A rider turns this knob, muddy or wet, to set the rebound damping on a shock absorber, and must feel six clicks in each turn. It is carried by a stainless spindle whose outer end is knurled to 6.58 mm for 8 mm, with a screwdriver slot in its end that has to stay usable. Behind it is a shallow, round-ended recess in the block, 24 mm long, whose floor is 0.6 mm from the knob when the adjuster is shut and 1.85 mm when open. From that floor a sprung 5 mm steel ball presses on the knob's back, 8.5 mm from the axis. Yearly need: 400.

The clicks come from the knob's own back. Six counterbores, 3.2 mm across and 1 mm deep, lie on the ball's 8.5 mm radius. The 5 mm ball sinks 0.58 mm into each and rests on the rim, clear of the floor. A 2 mm hole carries on from each one to the front.

At 22 mm across, the knob keeps 1 mm clear at each end of its recess and leaves 0.9 mm of metal outside the counterbores. The rim is 4.5 mm deep for the fingers, then tapers to a 14 mm face.

Its 6.5 mm bore is pressed on the 6.58 mm knurl, so no screw is needed. The knob is 8 mm long, flush with the spindle, which leaves the screwdriver slot open. It is turned and drilled from 6061 and anodised gold, which protects it and marks it as something to adjust.

The part in CadQuery (millimetres):

```python
"""Rebound knob."""

import cadquery as cq

REBOUND_CLICKS = (6, 9, 15)
DIAL_D = 22
DIAL_FACE = 14
DIAL_RIM = 4.5
DIAL_H = 8
DIAL_BORE = 6.5
DIAL_CLICK_R = 8.5
DIAL_HOLE = 2
CLICK_D = 3.2
DIMPLE = 1


knob = (
    cq.Workplane("XZ")
    .polyline([
        (DIAL_BORE / 2, 0),
        (DIAL_D / 2, 0),
        (DIAL_D / 2, -DIAL_RIM),
        (DIAL_FACE / 2, -DIAL_H),
        (DIAL_BORE / 2, -DIAL_H),
    ])
    .close()
    .revolve(360, (0, 0, 0), (0, 1, 0))
)
knob = knob.faces(">Z").edges().chamfer(0.3)
knob = knob.faces("<Z").edges(cq.selectors.RadiusNthSelector(0)).chamfer(0.5)
knob = (
    knob.copyWorkplane(cq.Workplane("XY"))
    .polarArray(DIAL_CLICK_R, 0, 360, REBOUND_CLICKS[0])
    .cboreHole(DIAL_HOLE, CLICK_D, DIMPLE)  # the ball's seats at the back
)

result = knob
```
